On an 8 mm shaft that turns at up to 5,100 rpm in a robot's wrist, a screw at the end clamps a pulley, two ball bearings and this part in a row with 2.5 kN. The part keeps the two inner rings 15 mm apart, so that the clamping force doesn't pass through the balls. The inner rings are about 11.5 mm across at their faces, and the fixed housing round the part has a 14 mm bore, and its shoulders hold the two outer rings 15 mm apart too; 500 are needed a year.

The force must go from one inner ring to the other and touch nothing else. A plain sleeve does that, turned and drilled from C45 bar and faced at both ends to 15 mm.

The outside is 11 mm, so the ends stay on the inner rings and clear the seals. The housing's bore is 1.5 mm away all round. The 8.1 mm bore slides over the shaft without locating on it.

With 0.15 mm chamfers, the end faces run from 8.4 to 10.7 mm, an area of 34.5 mm². The clamping stress is 2,500 / 34.5 = 72 MPa, well within plain C45, so no hardening is needed. The ends must be square and parallel: a tilted face would bend the shaft when the screw is tightened. The length matters as much. If the sleeve is shorter than the distance between the housing's shoulders by more than the bearings' play, a few hundredths of a millimetre, the screw pulls through the balls after all. So the length is held to 15 mm +0.05/0, and the distance between the housing's shoulders must be held to 15 mm 0/-0.05; a general tolerance of ±0.2 mm is too wide for either. Blackening keeps off rust before assembly.

The model, in build123d:

```python
"""Pulley spacer."""

from build123d import *

WRIST_SIDE = 34
PULLEY_Y = 51.5
PULLEY_NOSE = 1.5
PINION_BEARING = (55, 72, 9)
SMALL_BEARING = (8, 16, 4)
PULLEY_BEARING = (8, 19, 6)


def turned(profile, at=Location()):
    """A revolve of (radius, z) points; a third number rounds that corner."""
    with BuildPart() as part:
        with BuildSketch(Plane.XZ) as sketch:
            Polygon(*[point[:2] for point in profile], align=None)
            for r, z, radius in (point for point in profile if len(point) > 2):
                fillet(sketch.vertices().sort_by_distance((r, z))[0], radius)
        revolve(axis=Axis.Z)
    return at * part.part


def steps(outside, inside=(), start=0, chamfer=0.3):
    """A turned profile from lists of (diameter, z where it ends), with every outer corner chamfered."""
    def side(stages):
        zs = [start] + [z for _, z in stages]
        return [(d / 2, z) for k, (d, _) in enumerate(stages) for z in zs[k:k + 2]]
    points = [Vector(p) for p in side(outside) + side(inside or [(0, outside[-1][1])])[::-1]]
    profile = []
    for k, p in enumerate(points):
        a, b = points[k - 1] - p, points[(k + 1) % len(points)] - p
        eased = p.X > 0 and b.cross(a).Z > 0 and min(a.length, b.length) > 2.4 * chamfer
        profile += [p + a.normalized() * chamfer, p + b.normalized() * chamfer] if eased else [p]
    return [(round(p.X, 3), round(p.Y, 3)) for p in profile]


PINION_BEARING_Y = WRIST_SIDE - PINION_BEARING[2]
PULLEY_SEAT_Y = PULLEY_Y - PULLEY_NOSE
OUTER_BEARING_Y = PULLEY_SEAT_Y - PULLEY_BEARING[2]
SPACER_L = OUTER_BEARING_Y - PINION_BEARING_Y - SMALL_BEARING[2]
PULLEY_SPACER = steps([(11, SPACER_L)], [(8.1, SPACER_L)], chamfer=0.15)

with BuildPart() as part:
    add(turned(PULLEY_SPACER))

result = part.part
```
